- Two of these carry a servo's turn, one to one, to the wrist of a robot arm. Axes are 45 mm apart.
- Datum: mounting face z = 0.
- One sits on the servo's horn, the other on the wrist's ring. Both have four M2.5 threads on a 14 mm circle.
- On the ring a 6 mm steel pin stands up through the gear's middle.
- A fixed bush flange, 12 mm across, lies round that pin at z = 7.1 and may touch the gear as it turns. The side plate begins at z = 8.
- Torque: 1.6 N m rated, 4.8 N m at a stall.
- Swing: 90 degrees each way. Little play is wanted, as it shows at the fingertips.
- Dry, shut in by a guard.
- Four a year.

Equal gears at 45 mm centres can be one part, so I choose 45 teeth of module 1. A sector would cover the swing, but a full wheel is easier to hob and can be turned to fresh teeth when worn.

At a stall the tooth force is 4.8 / 0.0225 = 213 N. On a 7 mm face that bends the tooth with 213 / (7 × 1 × 0.4) = 76 MPa, well inside what 7075-T6 takes. It is also light, which counts at the end of an arm. Anodising hardens the dry flanks. The teeth are thinned by 0.06 mm for backlash.

The 7 mm thickness leaves 0.1 mm to the bush's flange. That flange reaches over the screws, so their heads sink 3.5 mm deep and lie 1 mm below the face. A 6.1 mm bore clears the pin; on the horn it stays empty.

So nothing in its shape centres the gear on the horn. Its 2.9 mm screw holes let it lie 0.2 mm off the axis, which closes the flanks by 2 × 0.2 × tan 20° = 0.15 mm on one side of the turn and opens them as much on the other. The pair has only 2 × 0.06 = 0.12 mm of backlash, so a gear that is merely screwed on can bind, or show more than twice the play. I therefore have it set true whenever it is fitted there: on the bench, before the servo goes into the arm, the horn is turned right round with a dial gauge in the gear's bore, and with the screws tight the run-out is 0.05 mm at most. The gear then lies 0.025 mm off the axis, which closes the flanks by only 2 × 0.025 × tan 20° = 0.02 mm. On the ring, the 0.05 mm round the pin can take another 0.04 mm, so half of the backlash is left.

CAD program (build123d, mm):

```python
"""Wrist gear."""

import math
from types import SimpleNamespace
from build123d import *

CLEAR = {2: 2.4, 2.5: 2.9, 3: 3.4, 4: 4.5, 5: 5.5, 6: 6.6, 8: 9}
COUNTERBORE = {2.5: 5, 3: 6, 4: 7.5, 5: 9}
SERVO = SimpleNamespace(w=28, nose=11, tail=35, half=16, horn=20, horn_d=20, pcd=14, holes=[(x, y) for y in (-20, -31) for x in (-10.5, 10.5)])
WRIST_MODULE = 1
WRIST_TEETH = 45
WRIST_GEAR_T = 7
WRIST_GEAR_SINK = 3.5
WRIST_PIN = 6
DOWN = (Align.CENTER, Align.CENTER, Align.MAX)
FLIP = Rot(180, 0, 0)


def spots(at, points, z=0):
    return [at * Pos(x, y, z) for x, y in points]


def polar(radius, angle):
    return radius * math.cos(math.radians(angle)), radius * math.sin(math.radians(angle))


def bolt_circle(d, count, start=0):
    return [polar(d / 2, start + k * 360 / count) for k in range(count)]


def level(z, up=True):
    """The plane at height z, seen from above or from below."""
    return Pos(0, 0, z) if up else Pos(0, 0, z) * FLIP


def over(points, z):
    return spots(level(z), points)


def bore(frames, d, depth):
    with Locations(*frames):
        Cylinder(d / 2, depth, align=DOWN, mode=Mode.SUBTRACT)


def counterbored(frames, d, sink, through):
    bore(frames, CLEAR[d], through)
    bore(frames, COUNTERBORE[d], sink)


def gear_outline(module, teeth, backlash, plane=Plane.XY):
    """Involute teeth of 20 degrees, one of them on the x axis."""
    pitch = module * teeth / 2
    base, root, tip = pitch * math.cos(math.radians(20)), pitch - 1.25 * module, pitch + module
    involute = lambda r: math.tan(a := math.acos(min(base / r, 1))) - a
    half = lambda r: math.degrees((math.pi * module / 2 - backlash) / (2 * pitch) + involute(pitch) - involute(r))
    low, step = max(base, root), 360 / teeth
    with BuildSketch(plane) as sketch:
        with BuildLine():
            for at in (k * step for k in range(teeth)):
                for side in (-1, 1):
                    ThreePointArc(*[polar(r, at + side * half(r)) for r in (low, (2 * low + tip) / 3, tip)])
                    if root < low:
                        Line(polar(root, at + side * half(low)), polar(low, at + side * half(low)))
                ThreePointArc(*[polar(tip, at + side * half(tip)) for side in (-1, 0, 1)])
                ThreePointArc(polar(root, at + half(low)), polar(root, at + step / 2), polar(root, at + step - half(low)))
        make_face()
    return sketch.sketch


HORN_HOLES = bolt_circle(SERVO.pcd, 4, 45)
WRIST_BACKLASH = 0.06

with BuildPart() as gear:
    extrude(gear_outline(WRIST_MODULE, WRIST_TEETH, WRIST_BACKLASH), WRIST_GEAR_T)
    Hole(WRIST_PIN / 2 + 0.05)  # for the ring's pin; on the horn, a dial gauge in it sets the gear true to a run-out of 0.05
    counterbored(over(HORN_HOLES, WRIST_GEAR_T), 2.5, WRIST_GEAR_SINK, WRIST_GEAR_T)

result = gear.part
```
